This panel closes and braces the back of a robot's cabinet frame. Seen from behind: x from the middle, heights above the floor, in mm.

M4 threads meet it in the corner posts (x ±215; heights 771, and 95, 260 and 350 above and below), liners (±120; 379, 639, 899) and cover brackets (±130; 289, 1,227). The liners' 20 x 0.8 upright tongues arrive at ±180.4; 437, 612, 697, 872, 957, 1,132. Each of the three liners brings 64 N: half of 100 N of goods and of its own 28 N.

It holds M5 standoffs with 7.1 seats (±196; 335, 758, 1,180), a 22.3 stop button (0; 1,200), an M18 key lock (-130; 1,204) and two 42 speakers (±80; 1,204), with M3 screws at upper outer and lower inner corners, 21 off centre each way.

Computers at the top give off heat. Room: 464 x 966, R66 corners, centred at 758. 150 a year.

A flat sheet screwed to both posts along their whole length braces the frame against leaning sideways and needs no diagonals. It is laser-cut from 2 mm 5052 aluminium, 456 x 962 mm with 62 mm corners, inside the room given. One cut places every hole.

The liners hang on their screws, two to each. With 64 N on two M4 screws, each bears 32 N on 4 x 2 mm, 4 MPa. The tongues only steady the liners' sides. Their slots are 3 x 21 mm, so that a tongue finds its way in when the panel is offered up. They are centred on the tongues, at x ±180.4, which leaves 1.1 mm of room on either side. Only 1 mm further out, they would leave a tongue 0.1 mm on its inner side, less than a folded side can stray.

Screws into threads behind pass through 4.5 mm holes. The speakers have no thread of their own, so the sheet gets 4.2 mm holes for M3 clinch nuts, and their baskets sit in 44 mm holes. The standoffs are pressed into their seats, so the outer cover can be removed with nothing falling inside. Three slots of 40 x 7 mm on each side, at x ±170 and centred at 1,204 mm, let the warm air out.

The model, in FreeCAD:

```python
"""Back panel, seen from behind. The origin is the middle of its inner face, 758 above the floor; y points up."""

import math
import FreeCAD as App
import Part
from FreeCAD import Vector

SIDES = (-1, 1)
CLEAR = {3: 3.4, 4: 4.5, 5: 5.5, 6: 6.6, 8: 9}  # ISO 273 medium clearance holes
CLINCH_HOLE = {3: 4.2, 4: 5.4, 5: 6.4}
STANDOFF_HOLE = {3: 4.2, 5: 7.1}
WALL = 3


def four(x, y, centre=(0, 0)):
    return [(centre[0] + i * x, centre[1] + j * y) for i in SIDES for j in SIDES]


def pair(x, y):
    return [(-x, y), (x, y)]


CAB_W, CAB_R, CAB_BOTTOM, ROOF_Z = 472, 70, 271, 1245
CAB_H = ROOF_Z - CAB_BOTTOM
MID_Z = (ROOF_Z + CAB_BOTTOM) / 2
WRAP_T = 4  # roof and belly
JOGGLE = 8
DOOR_PITCH = 260
DOOR_FOOT = 375
GAP_Z = [DOOR_FOOT + i * DOOR_PITCH for i in range(4)]
SILL = 17
BACK_T = 2
FRAME_INSET = 8
UPRIGHT = 20
CAB_FLOOR_Z = 370
TOP_PLATE_Z = 1172
UPRIGHT_X = CAB_W / 2 - JOGGLE - WALL - UPRIGHT / 2
UPRIGHT_Z = (TOP_PLATE_Z + CAB_FLOOR_Z) / 2
FRAME_STEPS = (-350, -260, -95, 0, 95, 260, 350)
FRAME_SCREWS = [p for dz in FRAME_STEPS for p in pair(UPRIGHT_X, UPRIGHT_Z + dz)]
LINER_W = 360
LINER_T = 0.8
TONGUE = 20
TONGUE_UP = (45, 220)
LINER_SCREWS = [p for z in GAP_Z[:3] for p in pair(120, z + 4)]
EAR_X = 130
EAR_DROP = 14
EAR_SCREWS = four(EAR_X, CAB_H / 2 - WRAP_T - EAR_DROP, (0, MID_Z))
REAR_SCREWS = [p for z in (335, MID_Z, 1180) for p in pair(196, z)]
STOP_AT, STOP_HOLE, SPEAKERS, SPEAKER_HOLES = (0, 1200), 22.3, pair(80, 1204), 21  # the stop button's hole to IEC 60947-5-1
KEY_AT = (130, 1204)
BARREL_HOLE = 18.2


def from_mid(points):
    return [(x, z - MID_Z) for x, z in points]


def from_behind(points):
    return [(-x, z) for x, z in points]


def holes(*patterns):
    """Cutters for round holes: (diameter, points), ..."""
    return [Part.makeCylinder(diameter / 2, BACK_T + 2, Vector(x, y, -1)) for diameter, points in patterns for x, y in points]


def slot(length, width, x, y):
    """A cutter for a round-ended slot along x, centred on (x, y)."""
    r = width / 2
    a = length / 2 - r
    z = -1
    outline = Part.Wire([
        Part.LineSegment(Vector(x - a, y - r, z), Vector(x + a, y - r, z)).toShape(),
        Part.Arc(Vector(x + a, y - r, z), Vector(x + a + r, y, z), Vector(x + a, y + r, z)).toShape(),
        Part.LineSegment(Vector(x + a, y + r, z), Vector(x - a, y + r, z)).toShape(),
        Part.Arc(Vector(x - a, y + r, z), Vector(x - a - r, y, z), Vector(x - a, y - r, z)).toShape(),
    ])
    return Part.Face(outline).extrude(Vector(0, 0, BACK_T + 2))


def bulkhead():
    """The sheet, with the 4.5 screw holes and the slots for the liners' tongues."""
    w, h = CAB_W - 2 * FRAME_INSET, CAB_H - 2 * FRAME_INSET + 4
    sheet = Part.makeBox(w, h, BACK_T, Vector(-w / 2, -h / 2, 0))
    corners = [e for e in sheet.Edges if abs(e.CenterOfMass.z - BACK_T / 2) < 1e-6]
    sheet = sheet.makeFillet(CAB_R - FRAME_INSET, corners)
    cutters = holes((CLEAR[4], from_mid(FRAME_SCREWS + LINER_SCREWS + EAR_SCREWS)))
    for x, y in from_mid([p for z in GAP_Z[:3] for up in TONGUE_UP for p in pair((LINER_W + LINER_T) / 2, z + SILL + up)]):
        cutters.append(Part.makeBox(3, TONGUE + 1, BACK_T + 2, Vector(x - 3 / 2, y - (TONGUE + 1) / 2, -1)))
    return sheet.cut(cutters)


def speaker_screws():
    return [(x + s * SPEAKER_HOLES, z + s * SPEAKER_HOLES * math.copysign(1, x)) for x, z in SPEAKERS for s in SIDES]


cutters = holes(
    (STANDOFF_HOLE[5], from_mid(REAR_SCREWS)),
    (STOP_HOLE, from_mid([STOP_AT])),
    (BARREL_HOLE, from_mid(from_behind([KEY_AT]))),
    (44, from_mid(SPEAKERS)),
    (CLINCH_HOLE[3], from_mid(speaker_screws())),
)
for x, y in from_mid(pair(170, 1204)):
    for dy in (-12, 0, 12):
        cutters.append(slot(40, 7, x, y + dy))  # warm air of the computers at the top

panel = bulkhead().cut(cutters)

result = panel
Part.show(result)
```
